This rod carries the drive's force from a rocker on the back of the hand to a cuff on the thumb. We make 150 a year.

Take the top of the pivot's foot, on the pivot's axis, as zero. The pivot is an upright sleeve 5.95 mm in diameter, with 12.2 mm between its 8 mm foot and the nut above. A 2 mm pin stands 6 mm ahead of the axis and rises 3 mm above zero; it must keep the rod from swivelling more than about 3° to either side. The cuff's cross pin, 2.5 mm in diameter, is 78 mm ahead and 27 mm down. There the rod fits between cheeks 5.3 mm apart, over a floor 3.45 mm below the pin's axis, and has to tilt freely.

The thumb's joints rise as it bends. From 30 to 65 mm ahead, stay 10 mm above the straight line from zero to the cross pin. The cuff loads the rod with 5 N, and 14 N in an overload.

To clear the bending thumb the rod has to arch up first and then drop steeply to its tip. That shape, with slots through it, suits sintered nylon, which needs no mould at this number and is light.

The eye is 10 mm across and 12 high, reamed to 6 mm, because a sintered bore is too rough to swivel on. A blind hole of 2.6 mm takes the key pin with 0.3 mm to spare all round, which is under 3° at 6 mm from the axis.

From the eye the rod narrows to 5 mm, to pass between the cheeks, and stays about 10 mm deep up to the tip, where it rounds down to 6.4. Five slots, 4.6 mm high, take out the middle of the depth. Where the width reaches 5 mm, 14 N × 61 mm over 75 mm³ is 11 MPa with the load at its worst angle, plus some local bending beside the slots; PA12 bears about 48. The tip hole is 2.8 mm, loose on its pin.

The part in build123d (millimetres):

```python
"""Thumb rod."""

import math
from build123d import *

LEAD_IN = 0.3
SLIDE = 0.3
KEY_D, KEY_L, KEY_IN, KEY_AT, KEY_PLAY = 2, 8, 4, 6, 0.6  # a pin that keeps the thumb's rod from swivelling aside
EYE_D, EYE_H = 10, 12
EYE_BORE = 6
SWIVEL_FOOT = 1
ROD_W, ROD_MID, TIP_R, WINDOW, WINDOWS, RIB = 5, 10, 3.2, 4.6, 5, 5.5
WINDOWS_FROM, WINDOWS_END = 0.05, 0.04  # of the arch's length
ROD_RISE, ROD_FALL, ROD_NECK, ROD_EDGE = 14, -87, 40, 0.8
THUMB_ARCH = [(36, 14), (65, 3), (78, -27)]
PIN_D = 2.5
CUT, FAR = Mode.SUBTRACT, 250


def polar(radius, angle, centre=(0, 0)):
    return centre[0] + radius * math.cos(math.radians(angle)), centre[1] + radius * math.sin(math.radians(angle))


def bores(places, d, mouth, floor):
    """Upright holes from z = mouth to z = floor, each with a lead-in."""
    way = math.copysign(LEAD_IN, floor - mouth)
    with Locations(*places):
        add(turned([(0, mouth), (d + 2 * LEAD_IN, mouth), (d, mouth + way), (d, floor), (0, floor)]), mode=CUT)


def turned(steps):
    """A solid of revolution about z through points (diameter, z)."""
    with BuildPart() as piece:
        with BuildSketch(Plane.XZ):
            with BuildLine():
                Polyline(*[(d / 2, z) for d, z in steps], close=True)
            make_face()
        revolve(axis=Axis.Z)
    return piece.part


def rod(arch):
    """An arch from an eye about z to a pin hole along x, with a row of windows through its side."""
    start, eye = EYE_D / 2 - 0.8, EYE_D / 2
    with BuildLine():
        spine = Spline((start, EYE_H / 2), *arch, tangents=(polar(1, ROD_RISE), polar(1, ROD_FALL)))
    depth = lambda u: ROD_MID + (EYE_H - ROD_MID) * (1 - u) ** 3 - (ROD_MID - 2 * TIP_R) * u ** 8
    stations, side_view = [k / 12 for k in range(1, 13)], Plane.YZ.offset(-EYE_D)
    with BuildPart() as piece:
        with BuildSketch(side_view):
            with BuildLine():
                back, belly = ([spine @ u + (spine % u).rotate(Axis.Z, side) * depth(u) / 2 for u in stations] for side in (90, -90))
                Polyline((start, 0), (-EYE_D, 0), (-EYE_D, EYE_H), (start, EYE_H))
                Spline((start, EYE_H), *back, tangents=((1, 0), spine % 1))
                Spline((start, 0), *belly, tangents=((1, 0), spine % 1))
                TangentArc(back[-1], belly[-1], tangent=spine % 1)
            make_face()
        extrude(amount=2 * EYE_D)
        with BuildSketch(Plane.XY.offset(-FAR / 2)):
            with BuildLine():
                neck = min(0.42 * arch[-1][0], ROD_NECK)
                for side in (-1, 1):
                    Spline((side * eye, 0), (side * ROD_W / 2, neck), tangents=((0, 1), (0, 1)))
                Polyline((-ROD_W / 2, neck), (-ROD_W / 2, FAR), (ROD_W / 2, FAR), (ROD_W / 2, neck))
                ThreePointArc((-eye, 0), (0, -eye), (eye, 0))
            make_face()
        extrude(amount=FAR, mode=Mode.INTERSECT)
        fillet(piece.edges().filter_by(GeomType.LINE, reverse=True), ROD_EDGE)
        first = WINDOWS_FROM * spine.length
        step = ((1 - WINDOWS_END) * spine.length - first) / WINDOWS
        with BuildSketch(side_view):
            for k in range(WINDOWS):
                ends = [first + k * step + WINDOW / 2, first + (k + 1) * step - RIB - WINDOW / 2]
                with BuildLine(mode=Mode.PRIVATE):
                    middle = ThreePointArc(*[spine @ (s / spine.length) for s in (ends[0], sum(ends) / 2, ends[1])])
                SlotArc(middle, WINDOW)
            with Locations(arch[-1]):
                Circle((PIN_D + SLIDE) / 2)
        extrude(amount=2 * EYE_D, mode=CUT)
        bores([(0, 0)], EYE_BORE, 0, EYE_H)
    return piece.part


with BuildPart() as piece:
    add(rod(THUMB_ARCH))
    bores([(0, KEY_AT)], KEY_D + KEY_PLAY, 0, KEY_L - KEY_IN - SWIVEL_FOOT + SLIDE)

result = piece.part
```
